A gearhead turns a spindle that also moves 25 mm along its axis. Please design the link between them, 200 a year, for vacuum. Datum: the end of the gearhead's shaft; "ahead" is towards the spindle.

The shaft is 4 mm across with a flat 1.5 mm from the axis, 6.5 mm long. The gearhead's neck begins 6.9 mm behind the datum. A key can come in from the side 3 mm behind it.

The spindle is 6 mm across. A 2.5 mm pin, 12 mm long, crosses it 7.5 mm ahead at home and 32.5 mm ahead at full stroke, plus 1 mm at either end. At the rear stop the spindle's end comes to 2.25 mm ahead. A set screw in that end locks the pin and is tightened along the axis with a 1.5 mm key, after the link is on.

A disc with a 9 mm bore slides on the outside. A fixed dog ends 39.2 mm ahead. The torque is 16 mNm, 53 mNm at the current limit, and 0.9 N m in an accident. The gearhead's shaft bears only 4.9 N along its axis.

Sliding friction must stay below 4.9 N. The pin bears on two opposite slots about 7.7 mm apart, so 53 mNm press each with 6.9 N. At a friction of 0.15 that makes 2.1 N along the shaft. Phosphor bronze suits the hardened pin.

The sleeve is 44.5 mm long and 8.96 mm across, with a 6.4 mm bore for the spindle. Its slots are 2.53 mm wide and 30.5 mm long, which covers the stroke and both stops with some to spare. They are closed at the front by a ring 3.2 mm long, because open halves would spread under torque. Both are milled through in one holding, so the pin bears on both sides.

A web 1.5 mm thick seats on the shaft's end and fixes the position. The 2.2 mm hole in it lets the key through to the spindle's set screw before the gearhead is fitted. An M3 screw on the flat locks the sleeve.

The model, in FreeCAD:

```python
"""Drive sleeve.

The axis lies along y. y = 0 is the front end of the sleeve, and y runs back to the gearhead, whose shaft ends at y = 38.5.
SLEEVE_Y, PIN_Y, ACCESS_Y and GEAR_Y count from the front of the housing instead, 46.5 mm ahead of the shaft's end.
"""

import FreeCAD as App
import Part
from FreeCAD import Vector

TRAVEL, OVERTRAVEL = 25, 1
EDGE = 0.3  # edge break and lead-in
M3 = 3
BODY_L = 40
SPINDLE_WAY_D = 6.4
PIN_D = 2.5
PIN_Y = 39
PIN_PLAY = 0.03
SLEEVE_D, SLEEVE_PLAY, SLEEVE_Y, SLEEVE_L = 9, 0.04, 8, 44.5
SLEEVE_WEB, KEY_HOLE_D = 1.5, 2.2  # the web seats on the end of the gearhead's shaft
PIN_RUN = TRAVEL + 3 * OVERTRAVEL
PIN_RUN_AT = PIN_Y - TRAVEL / 2 - SLEEVE_Y
BLOCK_L = 20
HOUSING_L = BODY_L + BLOCK_L
GEAR_RECESS_L = 3
ACCESS_Y = 49.5
GEAR_Y = HOUSING_L - GEAR_RECESS_L
SHAFT_D = 4
SHAFT_L = 10.5
SHAFT_SEAT_AT = GEAR_Y - SHAFT_L - SLEEVE_Y


def half_section(*points):
    """The half section (radius, y) of a round piece."""
    corners = [Vector(x, y, 0) for x, y in points]
    return Part.Face(Part.makePolygon(corners + corners[:1]))


def slot(y, run, d, depth):
    """A slot along y, centred on y, that goes depth each way along z."""
    w, low, high = d / 2, y - run / 2, y + run / 2
    outline = Part.Wire([
        Part.LineSegment(Vector(w, low, -depth), Vector(w, high, -depth)).toShape(),
        Part.Arc(Vector(w, high, -depth), Vector(0, high + w, -depth), Vector(-w, high, -depth)).toShape(),
        Part.LineSegment(Vector(-w, high, -depth), Vector(-w, low, -depth)).toShape(),
        Part.Arc(Vector(-w, low, -depth), Vector(0, low - w, -depth), Vector(w, low, -depth)).toShape(),
    ])
    return Part.Face(outline).extrude(Vector(0, 0, 2 * depth))


r, way, shaft, key = (SLEEVE_D - SLEEVE_PLAY) / 2, SPINDLE_WAY_D / 2, SHAFT_D / 2, KEY_HOLE_D / 2
floor = SHAFT_SEAT_AT - SLEEVE_WEB
sleeve = half_section((way, EDGE), (way + EDGE, 0), (r - EDGE, 0), (r, EDGE), (r, SLEEVE_L - EDGE), (r - EDGE, SLEEVE_L),
                      (shaft + EDGE, SLEEVE_L), (shaft, SLEEVE_L - EDGE), (shaft, SHAFT_SEAT_AT), (key, SHAFT_SEAT_AT),
                      (key, floor), (way, floor)).revolve(Vector(0, 0, 0), Vector(0, 1, 0), 360)
# Both slots are closed at the front, so the halves can't spread
sleeve = sleeve.cut(slot(PIN_RUN_AT, PIN_RUN, PIN_D + PIN_PLAY, SLEEVE_D))
sleeve = sleeve.cut(Part.makeCylinder(M3 / 2, SLEEVE_D, Vector(0, ACCESS_Y - SLEEVE_Y, 0), Vector(1, 0, 0)))

result = sleeve.removeSplitter()
Part.show(result)
```
